Two of these sit at the ends of a ribbon-cable header; each locks the cable's socket down and, pressed outward by a finger, lifts it by at least 2.8 mm against 26 N. From the pivot axis, with the lever upright: a 1.02 mm pin fixed in the header carries it, in a slot 4.6 mm wide at the bottom and 4.84 at 5.4 mm up. There, 0.6 inboard, the cheeks have grooves 5.2 mm apart for a detent. The socket's end lies about 2.1 mm inboard, its underside 2.8 below and its top 11.7 above. A ledge 4.9 below, reaching from 4.9 to 1.6 inboard, stops the shut lever; a sill 2.27 below, from 2.6 to 5 outboard, must stop it after 40°. Under the sill, the header's end wall has its inner face 2.5 outboard. The cover is 22 mm above the pivot. A finger presses with up to 30 N. Output is 8,000 a year, for indoor use up to 55 °C.

All the work happens in one plane, so the lever is a flat profile 4.4 mm thick, moulded lying down with draft from its middle. Glass-filled PBT gives the stiffness. The bore is 1.3 mm and runs free on the pin.

The foot reaches 3.9 mm inboard, under the socket. After 40° its toe has risen 3.2 mm. The hook's tip stands 12.1 mm up, 0.4 over the socket, and its underside is undercut by 0.2 so that it holds by the tip.

The sole meets the ledge when shut. The heel has a 2 mm flat, tilted by 40° so that it lies flush on the sill when open.

A round pip on each face stands 0.4 mm proud. It spreads the cheeks by 0.18 mm a side between the end positions, so no spring is needed. Each pip is only the cap of a ball, cut off at the face and 1.8 mm across. The whole ball would also bulge 0.15 mm out of the lever's inboard edge, below the face, where it would catch in the mould.

The finger pad is a slope with seven small grooves, its far end 17.3 mm up. With 30 N there, the 3.3 mm neck sees 30 x 10.3 / 7.9 = 39 MPa, which this plastic carries easily.

The model, in FreeCAD:

```python
"""Latch lever. Lying flat: ejector foot, heel, detent pips, hook and ribbed finger pad."""

import math

import FreeCAD as App
import Part
from FreeCAD import Vector

DRAFT = 0.6
FLOOR_H = 7
WALL_OUT = 2.5
PIVOT_H = 9.8
LEVER_W = 4.4
LEVER_SWING = 40
LEVER_BORE = 1.3  # runs free on the pin, which only the cheeks grip
TOE, SOLE, HEEL = (-3.9, FLOOR_H - PIVOT_H), -4.9, (4.6, 0.9)
HEEL_L, HEEL_LAND = 2, 1.6  # the land takes the gate
Z = Vector(0, 0, 1)
HEEL_FLAT = Vector(*HEEL) - App.Rotation(Z, LEVER_SWING).multVec(Vector(HEEL_L, 0, 0))  # lies flat on the sill
PAD = [(2.4, 17.3), (-3, 13)]
HOOK_H = 12.1  # 0.4 over a seated socket, which is 14.5 high with its strain relief
FOOT = [(-1.8, 0), (-1.3, -2.5), (-1.6, TOE[1]), TOE, (TOE[0], -3.5), (-2.3, SOLE),
        (-1.2, SOLE)]  # lifts the socket out and swings clear of its end
SPUR = [(WALL_OUT, -4.4), (WALL_OUT, -2.8), (2.2, -2.3)]  # meets the end wall when shut
BACK = [(HEEL_FLAT.x, HEEL_FLAT.y), HEEL, (HEEL[0], HEEL[1] + HEEL_LAND), (3, 3.4), (1.7, 7), (1.4, 11.4), (3.7, 16.6)]
HOOK_UNDERCUT = 0.2
HOOK = [(-3.5, HOOK_H), (-1.5, HOOK_H + HOOK_UNDERCUT)]
PIP, PIP_R, PIP_H = (-0.6, 5.4), 1.2, 0.4
PIP_Z = LEVER_W / 2 + PIP_H - PIP_R  # centre of the pip's sphere
GRIPS, GRIP_DEPTH = 7, 0.2
MARK_H, MARK_D, MARK_DEPTH = 9, 2, 0.1  # ejector pin's seat


def drafted(points, height, draft):
    """Solid on a counterclockwise outline, drawn in by the draft, with conical inside corners."""
    inset = height * math.tan(math.radians(draft))
    count = len(points)
    inward = [Z.cross(points[(i + 1) % count] - p).normalize() for i, p in enumerate(points)]

    # where the top edges end and start at each corner
    tops = []
    for i, p in enumerate(points):
        a, b = inward[i - 1], inward[i]
        top = p + Z * height
        if a.cross(b).z > 0:
            corner = top + (a + b) * (inset / (1 + a.dot(b)))
            tops.append((corner, corner))
        else:
            tops.append((top + a * inset, top + b * inset))

    faces = [Part.Face(Part.makePolygon(points + [points[0]]))]
    rim = []
    for i, p in enumerate(points):
        a, b = inward[i - 1], inward[i]
        end, start = tops[i]
        if a.cross(b).z < 0:
            angle = math.degrees(a.getAngle(b))
            faces.append(Part.makeLine(p, end).revolve(p, -Z, angle))
            middle = p + Z * height + (a + b).normalize() * inset
            rim.append(Part.Arc(end, middle, start).toShape())
        following = (i + 1) % count
        next_end = tops[following][0]
        faces.append(Part.Face(Part.makePolygon([p, points[following], next_end, start, p])))
        rim.append(Part.makeLine(start, next_end))
    faces.append(Part.Face(Part.Wire(rim)))
    return Part.Solid(Part.Shell(faces))


outline = [Vector(*p) for p in FOOT + SPUR + BACK + PAD + HOOK]
half = drafted(outline, LEVER_W / 2, DRAFT)
half = half.cut(Part.makeCylinder(MARK_D / 2, MARK_DEPTH + 1, Vector(0, MARK_H, LEVER_W / 2 - MARK_DEPTH)))
# only the pip's cap, since the whole ball would bulge out of the inboard edge
face_latitude = math.degrees(math.asin(1 - PIP_H / PIP_R))
half = half.fuse(Part.makeSphere(PIP_R, Vector(*PIP, PIP_Z), Z, face_latitude, 90))
lever = half.fuse(half.mirror(Vector(0, 0, 0), Z)).removeSplitter()

pad_start, pad_end = [Vector(*p) for p in PAD]
below = Vector(0, 0, -LEVER_W)
holes = [Part.makeCylinder(GRIP_DEPTH, 2 * LEVER_W, pad_start + (pad_end - pad_start) * (k / (GRIPS + 1)) + below)
         for k in range(1, GRIPS + 1)]
holes.append(Part.makeCylinder(LEVER_BORE / 2, 2 * LEVER_W, below))
lever = lever.cut(holes)

result = lever
Part.show(result)
```
